An inductive switch on one mast stage has to see when the next stage is home. It needs a target that travels with that next stage.

The target mounts on the end edge of an aluminium plate, 10 mm thick, with two M4 threads 18 mm apart, one above the other. Measure from that edge and from the line of the threads. The switch looks forward from 45 mm behind this line, and its face runs from 4 mm outside the plate's edge to 14 mm inboard of it. At home it spans from the lower thread to 46 mm above it. Its range is 8 mm. The upright that carries it has its side 14 mm inboard of the edge.

The stages slide vertically past each other by 650 mm. No load. Thirty a year.

Inductive switches see steel at their full range, so the target is 2 mm DC01 sheet although its neighbours are aluminium. It is laser-cut with one bend and powder-coated.

The long leg lies flat on the plate's end edge and reaches back past the screws. The short leg turns inboard, square to the switch's view. Its face stands 42 mm behind the threads, 3 mm from the switch and well inside the 8 mm range. It ends 2 mm short of the upright's side, so it passes freely over the whole stroke.

At 44 mm high the flag covers 36 of the switch's 46 mm when home. Two 4.5 mm holes take the M4 screws. Two of them keep the flag from turning into the switch.

CAD program (FreeCAD, mm):

```python
"""Home flag, drawn at its place in the robot: x forward, z up.

The plate's end edge is y = -364, with inboard toward +y. The line of the threads is x = 505, and the lower thread is at z = 868.
"""

import math
import FreeCAD as App
import Part
from FreeCAD import Vector

CLEAR = {3: 3.4, 4: 4.5, 5: 5.5, 6: 6.6, 8: 9, 10: 11, 12: 13.5}
RAIL_20 = dict(w=20, h=17.5, floor=9, m=5, thread=6, top=30, block_w=44, block_l=78)  # size 20 profile rail and square block
TRAY_T = 2
SECTION = (80, 40)
CROSS_T = 10
MAST_Y = 350
STAGE_GAP = RAIL_20["top"] + CROSS_T
FIXED_X = 310
MIDDLE_X = FIXED_X + SECTION[0] + STAGE_GAP
OUTER_X = MIDDLE_X + (SECTION[0] + SECTION[1]) / 2 + STAGE_GAP
OUTER_BACK = OUTER_X - SECTION[1] / 2
BLOCK_PLATE_Y = 364
FLAG_X, FLAG_BOLTS = MIDDLE_X + 33, (868, 886)


def folded(end_x, end_y, x, y, z, t):
    """The section of a sheet bent once, with its outer corner at (x, y). The bend has an inner radius of t."""
    centre = Vector(x + 2 * t, y + 2 * t, z)
    diagonal = Vector(-math.sqrt(0.5), -math.sqrt(0.5), 0)
    near = [Vector(x + 2 * t, y + t, z), centre + diagonal * t, Vector(x + t, y + 2 * t, z)]
    far = [Vector(x, y + 2 * t, z), centre + diagonal * (2 * t), Vector(x + 2 * t, y, z)]
    ends = [Vector(end_x, y + t, z), Vector(x + t, end_y, z), Vector(x, end_y, z), Vector(end_x, y, z)]
    edges = [
        Part.LineSegment(ends[0], near[0]).toShape(),
        Part.Arc(*near).toShape(),
        Part.LineSegment(near[2], ends[1]).toShape(),
        Part.LineSegment(ends[1], ends[2]).toShape(),
        Part.LineSegment(ends[2], far[0]).toShape(),
        Part.Arc(*far).toShape(),
        Part.LineSegment(far[2], ends[3]).toShape(),
        Part.LineSegment(ends[3], ends[0]).toShape(),
    ]
    return Part.Face(Part.Wire(edges))


section = folded(OUTER_BACK + 2, -MAST_Y - 2, FLAG_X, -BLOCK_PLATE_Y - TRAY_T, FLAG_BOLTS[0] - 8, TRAY_T)
part = section.extrude(Vector(0, 0, 44))
for z in FLAG_BOLTS:
    start = Vector(OUTER_BACK - CROSS_T / 2, -BLOCK_PLATE_Y - TRAY_T, z)
    part = part.cut(Part.makeCylinder(CLEAR[4] / 2, TRAY_T, start, Vector(0, 1, 0)))

result = part
Part.show(result)
```
